- Purpose: keeps a 330 kg mixer from sliding off the side of the single fork that lifts it, or tilting off it.
- The fork is 100 mm wide and 40 mm thick. It passes crosswise under the machine's main beam and lifts directly on the beam's flat underside.
- The beam is 120 mm wide. Datum: its underside, at the point of balance.
- Load: the weight goes from fork to beam. When the truck turns, the machine pushes sideways on the fork's edge with about 500 N.
- The driver can't see the opening well and needs some room to aim.
- Used outdoors, often muddy; it must not hold water.
- Quantity: 1,200 a year.

Since the fork bears on the beam itself, this piece only has to surround the fork. A U-shaped strap does that, with the beam as its fourth side.

The inside is 130 mm wide and 45 mm deep. That leaves 15 mm each side of the fork and 5 mm below it. The strap is 50 mm long across the beam, which leaves weld room on the 120 mm underside and keeps both ends open for mud and water to leave.

I cut it from 5 mm S235 and fold it twice at 5 mm inside radius. If one leg took the whole 500 N at the fork's lower edge, 40 mm down, the root would see 20,000 / (50 × 5² / 6) = 96 MPa. The legs are welded to the beam and the strap is powder coated with it.

CAD program (CadQuery, mm):

```python
"""Fork pocket."""

import cadquery as cq

PLATE = 5
POCKET_HALF = 65
POCKET_DEPTH, POCKET_W = 50, 50  # for a fork of 100 x 40

inside = (
    cq.Workplane("XY", origin=(0, 0, PLATE - POCKET_DEPTH))
    .box(2 * POCKET_HALF, POCKET_W, POCKET_DEPTH - PLATE, centered=(True, True, False))
    .faces("<Z")
    .edges("|Y")
    .fillet(PLATE)
)

pocket = (
    cq.Workplane("XY", origin=(0, 0, -POCKET_DEPTH))
    .box(2 * (POCKET_HALF + PLATE), POCKET_W, POCKET_DEPTH, centered=(True, True, False))
    .faces("<Z")
    .edges("|Y")
    .fillet(2 * PLATE)
    .cut(inside)
)

result = pocket
```
